We need the piece that keeps a motor's coils off the ends of its stator. The same piece goes on both ends, so 40,000 a year.

Datum: the stack's end face and the axis, first pole at +x. Eight poles, 10 wide, run from 27.5 to 36.2 from the axis. Their slots open to the bore in mouths 2.7 wide, which the needle needs clear, and have 0.5 mm liners that end 0.2 below the face. Two 2.2 holes lie at (±18.3, -36.9).

A needle winds 22 turns of 1.0 mm wire on each pole, 4.9 high. At the rear, both wire ends go to pins 1.2 x 9, 27.55 along the pole and 8 to each side, whose tips stand 11.2 above the face. A ring board, 74 by 53.4, rests 8.5 above the face. Its notches at 0, 180 and 270° are 4.2 wide, with floors 34.45 from the axis.

A hub of 52 passes through the middle. The housing is 14 deep. The winding reaches 115 °C.

Wire tension, heat and 40,000 pieces a year point to moulded PA6-GF30 V0.

A 1.2 plate lies on the stack, with a 52.6 bore round the hub. Each pole gets a crown 2 thick with edges of R0.8, so the wire doesn't bend over a sharp corner. An outer rim and eight inner horns hold the coil between them. They are 8.5 high: the coil ends at about 7, and the board rests on them clear of the wire.

Skirts 1 thick and 3 long enter the liners and cover the 0.2 gap where bare iron would face the coil. Two 2.0 pegs, 3 long, set the angle.

The pins press into 1.15 holes, 3 deep, in bosses 5.2 high; that puts their tips at 11.2. Three lugs, 4 wide, stand 3.8 above the rim. With none at 90°, the board can't be turned to a wrong angle, and the lugs meet it before the pins do.

The part in FreeCAD (millimetres):

```python
"""End insulator. z = 0 lies on the stack and stops the liners. Horns and rim hold the coils, and carry the winding board."""

import math
import FreeCAD as App
import Part
from FreeCAD import Vector

LEAD_IN = 0.4
POLES = 8
BORE = 50
POLE_W, SHOE_BACK, SLOT_FLOOR, SLOT_MOUTH, SLOT_R = 10, 27.5, 36.2, 2.7, 0.8
INDEX_AT = (18.3, -36.9)
INDEX_PEG_D = 2
LINER_T = 0.5
SKIRT_T, SKIRT_L, SKIRT_PLAY = 1, 3, 0.05  # an end insulator's skirts, which enter the liners
LINING = LINER_T + SKIRT_PLAY + SKIRT_T
INSULATOR_T, INSULATOR_H, INSULATOR_WALL, INSULATOR_BORE, INSULATOR_FLATS, HORN_W = 2, 8.5, 1.2, 52.6, 73.5, 12
CROWN_R = INSULATOR_T - INSULATOR_WALL
PIN_D = 1.2
PIN_GRIP = 0.05
PIN_SINK = 3
BOSS_D = 3
BOSS_H = 5.2
PIN_AT = (SHOE_BACK + LINING - BOSS_D / 2, 8)  # along the pole and to each side
LUG_W = 4
LUG_H = 3.8
LUG_TURNS = (0, 180, 270)

Z_AXIS = Vector(0, 0, 1)


def turned(point, degrees):
    a = math.radians(degrees)
    return (point[0] * math.cos(a) - point[1] * math.sin(a),
            point[0] * math.sin(a) + point[1] * math.cos(a))


def all_round(points, count=4):
    return [turned(p, k * 360 / count) for k in range(count) for p in points]


def polar(shape, start_angle=0):
    """One copy of the shape for each pole."""
    return [shape.rotated(Vector(0, 0, 0), Z_AXIS, start_angle + k * 360 / POLES) for k in range(POLES)]


INDEX_HOLES = [(side * INDEX_AT[0], INDEX_AT[1]) for side in (-1, 1)]
PINS = all_round([(PIN_AT[0], -PIN_AT[1]), PIN_AT], POLES)


def slot_corners(inset=0):
    """One winding slot, which lies about +x: from its mouth round to its mouth again. inset: the thickness of what lines it."""
    half = 180 / POLES
    shoe, flank, floor = SHOE_BACK + inset, POLE_W / 2 + inset, SLOT_FLOOR - inset
    mouth = shoe * math.tan(math.radians(half)) - SLOT_MOUTH / 2 / math.cos(math.radians(half))
    side = [(BORE / 2 - 2, -SLOT_MOUTH / 2)]
    side += [turned(p, -half) for p in ((shoe, mouth), (shoe, flank), (floor, flank))]
    return [*side, (floor / math.cos(math.radians(half)), 0), *((x, -y) for x, y in reversed(side))]


def rounded_face(corners, radius, from_x):
    """A polygon at z = 0, with its corners beyond from_x rounded."""
    points = [Vector(x, y, 0) for x, y in corners]
    bends = []
    for i, p in enumerate(points):
        if p.x < from_x:
            bends.append((p, None, p))
            continue
        back = (points[i - 1] - p).normalize()
        ahead = (points[(i + 1) % len(points)] - p).normalize()
        half = back.getAngle(ahead) / 2
        reach = radius / math.tan(half)
        inward = (back + ahead).normalize()
        bends.append((p + back * reach, p + inward * (radius / math.sin(half) - radius), p + ahead * reach))
    edges = []
    for i, (start, middle, end) in enumerate(bends):
        if middle is not None:
            edges.append(Part.Arc(start, middle, end).toShape())
        edges.append(Part.LineSegment(end, bends[(i + 1) % len(bends)][0]).toShape())
    return Part.Face(Part.Wire(edges))


def winding_slots(inset, reach):
    """Cutters for all the slots, from -reach to reach."""
    face = rounded_face(slot_corners(inset), max(SLOT_R - inset, SLOT_R - LINER_T), BORE / 2)
    face.translate(Vector(0, 0, -reach))
    return polar(face.extrude(Vector(0, 0, 2 * reach)), 180 / POLES)


def octagon(inradius, z=0):
    corner = (inradius, inradius * math.tan(math.radians(180 / POLES)))
    points = [Vector(x, y, z) for x, y in all_round([corner], POLES)]
    return Part.makePolygon(points + points[:1])


def rectangle(x, length, width, z):
    points = [Vector(x + i * length / 2, j * width / 2, z) for i, j in ((-1, -1), (1, -1), (1, 1), (-1, 1))]
    return Part.makePolygon(points + points[:1])


def pole_cap():
    """On the pole at +x: a rounded crown for the wire, and a horn with the bosses of two terminal pins."""
    horn, wall_draft = SHOE_BACK + LINING - INSULATOR_WALL / 2, 0.6
    slope = math.tan(math.radians(wall_draft))

    crown_w = POLE_W + 2 * LINING
    crown = Part.makeBox(SLOT_FLOOR - LINING + INSULATOR_WALL / 2 - horn, crown_w, INSULATOR_T,
                         Vector(horn, -crown_w / 2, 0))
    crown = crown.makeFillet(CROWN_R, [e for e in crown.Edges
                                       if e.BoundBox.ZMin > INSULATOR_T - 0.1 and e.BoundBox.YLength < 0.1])

    # web between the bosses
    boss_l = BOSS_H - INSULATOR_WALL
    low, high = INSULATOR_WALL / 2, INSULATOR_WALL / 2 - boss_l * slope
    section = [Vector(horn + x, -PIN_AT[1], z) for x, z in (
        (-low, INSULATOR_WALL), (low, INSULATOR_WALL), (high, BOSS_H), (-high, BOSS_H))]
    web = Part.Face(Part.makePolygon(section + section[:1])).extrude(Vector(0, 2 * PIN_AT[1], 0))
    bosses = [Part.makeCone(BOSS_D / 2, BOSS_D / 2 - boss_l * slope, boss_l, Vector(x, y, INSULATOR_WALL))
              for x, y in PINS[:2]]
    cap = web.multiFuse(bosses).removeSplitter()

    horn_l = INSULATOR_H - INSULATOR_WALL
    drawn_in = 2 * horn_l * slope
    wall = Part.makeLoft([rectangle(horn, INSULATOR_WALL, HORN_W, INSULATOR_WALL),
                          rectangle(horn, INSULATOR_WALL - drawn_in, HORN_W - drawn_in, INSULATOR_H)], True, True)
    cap = cap.multiFuse([wall, crown]).removeSplitter()

    sink_r = PIN_D / 2 + 0.2
    sink_h = sink_r / math.tan(math.radians(60 / 2))
    holes = []
    for x, y in PINS[:2]:
        holes.append(Part.makeCylinder((PIN_D - PIN_GRIP) / 2, PIN_SINK, Vector(x, y, BOSS_H - PIN_SINK)))
        holes.append(Part.makeCone(0, sink_r, sink_h, Vector(x, y, BOSS_H - sink_h)))
    return cap.cut(holes)


def slot_skirt():
    """Enters the liner of the slot at +x."""
    corners = slot_corners(LINING - SKIRT_T)[1:-1]
    outline = rounded_face(corners, SLOT_R - LINER_T + 0.2, min(x for x, y in corners) + 0.5)
    skirt = outline.extrude(Vector(0, 0, -SKIRT_L))
    skirt = skirt.makeChamfer(0.3, [e for e in skirt.Edges if e.BoundBox.ZMax < -SKIRT_L + 0.1])
    length, width = 2 * SLOT_FLOOR - 4, SLOT_MOUTH + 2
    return skirt.cut(Part.makeBox(length, width, SKIRT_L, Vector(-length / 2, -width / 2, -SKIRT_L)))


def index_ear(hole):
    """A round-ended ear that carries an index peg."""
    outer = Vector(hole[0], hole[1], 0)
    inner = outer * 0.9
    along = Vector(outer).normalize() * (BOSS_D / 2)
    across = Vector(-along.y, along.x, 0)
    outline = Part.Wire([
        Part.Arc(outer + across, outer + along, outer - across).toShape(),
        Part.LineSegment(outer - across, inner - across).toShape(),
        Part.Arc(inner - across, inner - along, inner + across).toShape(),
        Part.LineSegment(inner + across, outer + across).toShape(),
    ])
    return Part.Face(outline).extrude(Vector(0, 0, INSULATOR_WALL))


rim, wall_draft = SLOT_FLOOR - LINING, 0.6
slope = math.tan(math.radians(wall_draft))

plate = Part.Face(octagon(INSULATOR_FLATS / 2)).extrude(Vector(0, 0, INSULATOR_WALL))
plate = plate.multiFuse([index_ear(hole) for hole in INDEX_HOLES]).removeSplitter()
plate = plate.cut(Part.makeCylinder(INSULATOR_BORE / 2, INSULATOR_WALL))
insulator = plate.multiFuse(polar(slot_skirt(), 180 / POLES)).removeSplitter()

drawn_in = (INSULATOR_H - INSULATOR_WALL) * slope
outside = Part.makeLoft([octagon(rim + INSULATOR_WALL, INSULATOR_WALL),
                         octagon(rim + INSULATOR_WALL - drawn_in, INSULATOR_H)], True, True)
inside = Part.makeLoft([octagon(rim + 0.1 - drawn_in, INSULATOR_WALL),
                        octagon(rim + 0.1, INSULATOR_H)], True, True)
insulator = insulator.fuse(outside.cut(inside)).removeSplitter()

insulator = insulator.cut(winding_slots(LINING, SKIRT_L + 1))
insulator = insulator.multiFuse(polar(pole_cap())).removeSplitter()

# lugs with chamfered top corners
lug_top = LUG_W / 2 - LUG_H * slope
lug_side = [
    (LUG_W / 2, 0),
    (lug_top + 0.8 * math.sin(math.radians(wall_draft)), LUG_H - 0.8 * math.cos(math.radians(wall_draft))),
    (lug_top - 0.8, LUG_H),
]
lug_points = [Vector(rim + 0.15, y, INSULATOR_H + z)
              for y, z in lug_side + [(-y, z) for y, z in reversed(lug_side)]]
lug = Part.Face(Part.makePolygon(lug_points + lug_points[:1])).extrude(Vector(INSULATOR_WALL - 0.3, 0, 0))
lugs = [lug.rotated(Vector(0, 0, 0), Z_AXIS, turn) for turn in LUG_TURNS]

pegs = []
for x, y in INDEX_HOLES:
    peg = Part.makeCylinder(INDEX_PEG_D / 2, SKIRT_L, Vector(x, y, -SKIRT_L))
    pegs.append(peg.makeChamfer(LEAD_IN, [e for e in peg.Edges if e.BoundBox.ZMax < -SKIRT_L + 0.1]))

insulator = insulator.multiFuse(lugs + pegs).removeSplitter()

result = insulator
Part.show(result)
```
